We need the last gear of a toy's reduction box, 600,000 a year. It must turn a 2 mm steel shaft, which is knurled where the gear sits.

A 13-tooth pinion drives it: module 0.5, 20 degrees, profile shift +0.3, 12 mm from the shaft's axis. Measured along the shaft from the top of the free gear below, the pinion's teeth end at 2.35 mm, and the lid's inner face lies at 2.9 mm. The lid may serve as an end stop. There is a radius of 9.2 mm round the shaft.

The shaft stalls at 0.11 N·m when a child blocks the toy. The gear is pushed on by a hand press and must not slip.

The distance of 12 mm and a 13-tooth pinion leave 35 teeth for this wheel. Its shift of -0.3 balances the pinion's +0.3. The tips reach a radius of 9.1 mm.

Moulded acetal suits both jobs: the teeth run well on little grease, and the bore is tough enough to be pressed over a knurl. I make the bore 1.95 mm for the 2 mm shaft, with a 0.3 mm lead-in at each end so that the press starts straight.

The teeth are 2.2 mm wide. Only a 5 mm hub rises above them, to 2.55 mm, so that a small ring and not the whole wheel rubs on the lid. With the play at both ends this fills the 2.9 mm available.

At stall the bore must pass 0.11 N·m at a radius of 1 mm, which is 110 N. Spread over the 1.95 mm of full bore it is about 9 MPa in shear, well within the material. All teeth lie in one mould half.

The model, in FreeCAD:

```python
"""Output gear. Its underside is on z = 0, which lies 0.2 mm above the top of the free gear below; the hub points to the lid."""

import math
import FreeCAD as App
import Part
from FreeCAD import Vector

LEAD_IN = 0.3
MODULE, BACKLASH, SHIFT = 0.5, 0.07, 0.3
WHEEL_TEETH = 35
GEAR_FACE = 2.0
GRIP_BORE = 1.95


def seat(x, y, d, z0, z1):
    """A through hole with a lead-in at both ends."""
    r = d / 2
    return [
        Part.makeCylinder(r, z1 - z0, Vector(x, y, z0)),
        Part.makeCone(r + LEAD_IN, r, LEAD_IN, Vector(x, y, z0)),
        Part.makeCone(r, r + LEAD_IN, LEAD_IN, Vector(x, y, z1 - LEAD_IN)),
    ]


def polar(radius, angle, z):
    return Vector(radius * math.cos(math.radians(angle)), radius * math.sin(math.radians(angle)), z)


def gear(teeth, z0, z1, shift, phase=0.0):
    """Involute teeth of module 0.5 and 20 degrees, one of them at the angle phase."""
    pitch = MODULE * teeth / 2
    base, tip, root = pitch * math.cos(math.radians(20)), pitch + MODULE * (0.95 + shift), pitch - MODULE * (1.25 - shift)

    def involute(r):
        a = math.acos(min(base / r, 1))
        return math.tan(a) - a

    thick = MODULE * (math.pi / 2 + 2 * shift * math.tan(math.radians(20))) - BACKLASH
    radii = (root, (max(root, base) + tip) / 2, tip)
    halves = [math.degrees(thick / (2 * pitch) + involute(pitch) - involute(r)) for r in radii]
    flanks = []
    for k in range(teeth):
        for side in (-1, 1):
            flank = [polar(r, phase + 360 * k / teeth + side * half, z0) for r, half in zip(radii, halves)]
            flanks.append(flank[::-side])
    edges = []
    for flank, after in zip(flanks, flanks[1:] + flanks[:1]):
        edges.append(Part.Arc(*flank).toShape())
        edges.append(Part.LineSegment(flank[-1], after[0]).toShape())
    return Part.Face(Part.Wire(edges)).extrude(Vector(0, 0, z1 - z0))


teeth = WHEEL_TEETH

wheel = gear(teeth, 0, GEAR_FACE + 0.2, -SHIFT, 180 + 180 / teeth)
hub = Part.makeCylinder(5 / 2, 2.55)
part = wheel.fuse(hub).removeSplitter()
part = part.cut(seat(0, 0, GRIP_BORE, 0, 2.55))

result = part.removeSplitter()
Part.show(result)
```
